- First thing to touch a person's shin when a 42 kg self-driving wheelchair with a rider of 100 kg creeps forward at 0.3 m/s.
- Datum: front face of a foam bumper frame, on the machine's centre line, 311 mm above the floor.
- The frame's lower bar offers a nearly flat face from 0 to 44 mm above the datum and 228 mm to either side. Behind it are 38 mm of foam, then metal uprights in the middle and 190 mm to either side.
- A scanner overhead looks down ahead; the piece may stand up to 50 mm forward.
- Contact may come square or at a slant, anywhere across the width.
- Energy to absorb: 6.4 J, from chair and rider together.
- One piece a year, replaced when torn.

A shin needs a soft, broad front without corners, and one piece a year rules out a moulded skin. I rout the bar from a foam slab and glue it to the frame, so it can be cut off and renewed.

The front is bowed. It stands 26 mm forward in the middle and falls to 7 mm at the ends, with an arc of 1,200 mm radius over the middle three quarters and straight flanks. The flanks slope by only 8 degrees, so a leg met off centre is not pushed aside: that would need a friction below 0.14, and foam on cloth has several times as much. The chair itself has to stop and back off. The front corners are rounded by 4 mm.

In the middle there are 26 + 38 = 64 mm of foam ahead of the metal. Taking up 6.4 J over 20 mm would mean an average of 320 N, which is hard on a shin. Over 40 mm, five eighths of that depth, it would be 160 N. The ends have only 45 mm, so they are harder: five eighths are 28 mm there, which means about 230 N. Foam soft enough for 160 N would take up only 4.5 J in those 28 mm and then be squeezed flat against the metal. As the bar is all one foam, it must be firm enough for the ends; the middle then gives less than 40 mm, and is harder than 160 N. The foam's stiffness has to be tried, at the ends too.

At 444 mm long and 44 mm high, the bar covers nearly all of the face it is glued to.

CAD program (build123d, mm):

```python
"""Bumper bar. The bowed front of the bumper's lower bar, seen from above."""

from math import acos, sin, tan
from build123d import *

BUMPER_BAR = 60


def path_of(points, closed=True, chamfer=False):
    """A wire through (x, y) or (x, y, r) corners, rounded or chamfered by r."""
    edges, ends = [], []
    for k, p in enumerate(points):
        here, r = Vector(*p[:2]), p[2] if len(p) > 2 else 0
        if not r or (not closed and k in (0, len(points) - 1)):
            ends.append((here, here))
            continue
        back, on = ((Vector(*points[i % len(points)][:2]) - here).normalized() for i in (k - 1, k + 1))
        half = acos(back.dot(on)) / 2
        setback = r if chamfer else r / tan(half)
        a, b = here + back * setback, here + on * setback
        edges.append(Edge.make_line(a, b) if chamfer else Edge.make_three_point_arc(a, here + (back + on).normalized() * (r / sin(half) - r), b))
        ends.append((a, b))
    runs = zip(ends, ends[1:] + ends[:1] if closed else ends[1:])
    return Wire(edges + [Edge.make_line(a[1], b[0]) for a, b in runs if (a[1] - b[0]).length > 1e-6])


def outline(points, chamfer=False):
    face = Face(path_of(points, chamfer=chamfer))
    return face if face.normal_at().Z > 0 else -face


def mirrored(half):
    """The corners of a symmetric outline from those of its +x half."""
    return half + [(-p[0], *p[1:]) for p in half[::-1] if p[0]]


def slab(face, start, end, plane=Plane.XY, mode=Mode.ADD):
    extrude(plane.offset(start) * face, end - start, dir=plane.z_dir, mode=mode)


with BuildPart() as foam:
    slab(outline(mirrored([(222, 0), (222, -7, 4), (0, -38, 1200)])), 0, BUMPER_BAR - 16)

result = foam.part
```
